- Fixed part of a friction hinge that holds a 4.25 kg screen at any angle. One stands at each side of a drawer.
- Datum: y back and z up from the hinge axis.
- An 8 mm shaft turns in it. Bronze washers, 20 across with 8.2 bores, press on both faces with 3,650 N and drag with 5.5 N m.
- Fixed from the drawer's side through a 12.7 mm spacer block: M4 screws at (-4, -20), (24, -20) and (24, 2) reach 4.1 mm into this part.
- Floor at z -28, cover at z 11.6, rear wall at y 33.
- In front, a sheet upstand slants back from (-16, 1) to (-6.5, 12), 1.2 thick on the hinge's side.
- Half the screen's weight, 21 N, also hangs here.
- Dry room, 0 to 40 C.
- 6,000 a year.

All the turning load lies in the plate's own plane, so a flat plate does the job without bends. I use 4.76 mm structural steel, laser cut to 41.2 x 39.1 mm. Being flat, one shape serves both sides of the drawer.

The washers load it gently: 3,650 N over 261 mm² is 14 MPa. The edges lie at least 10.5 mm from the axis, so the washers rest on metal all round. The bore is reamed to 8.1 mm for the shaft.

Three M4 threads are tapped in the same jig as the bore. The screws engage over about one diameter. Shared between them, 5.5 N m puts some 130 N on the farthest screw.

The upper front corner has an 11.5 mm radius. A square corner would run into the slanting upstand; the round one clears it by about 0.9 mm. The finish is blackening, which adds no thickness where the washers rub.

The part in OpenSCAD (millimetres):

```openscad
// Hinge post. Flat, and screwed to the tray's wall, which takes the lid's moment in its own plane.
// The lid stands on its foot for fitting. The hinge axis, the brief's datum, lies here at y 373, z 30.

$fn = 96;

T = 1.21;
T_CHANNEL = 1.52;
T_HINGE = 4.76;
T_STOP = 12.7;
GAP = 0.2;
HALF = 224;
BOTTOM = 0.8;
TOP = 42.8;
SLIDE_W = 12.7;
SPACER = 6.35;
WALL_X = HALF - T_CHANNEL - SPACER - SLIDE_W;
TRAY_REAR = 407.2;
FLOOR = BOTTOM + T;
AXIS_Y = 373;
AXIS_Z = 30;
SHAFT_D = 8;
POST_X = WALL_X - T - T_STOP;
POST_Y = [AXIS_Y - 10.5, TRAY_REAR - 3.5];
POST_Z = [FLOOR + 0.3, TOP - T - GAP];
POST_R = 11.5;
POST_SCREWS = [[369, 10], [397, 10], [397, 32]];
SCREW_D = 4;

// Profile in y and z, with the top front corner rounded
module post_profile() {
    difference() {
        hull() {
            polygon([
                [POST_Y[0], POST_Z[0]],
                [POST_Y[1], POST_Z[0]],
                [POST_Y[1], POST_Z[1]]
            ]);
            translate([POST_Y[0] + POST_R, POST_Z[1] - POST_R])
                circle(r = POST_R);
        }
        translate([AXIS_Y, AXIS_Z])
            circle(d = SHAFT_D + 0.1);
        for (p = POST_SCREWS)
            translate(p)
                circle(d = SCREW_D);
    }
}

translate([POST_X - T_HINGE, 0, 0])
    rotate([90, 0, 90])
        linear_extrude(height = T_HINGE)
            post_profile();
```
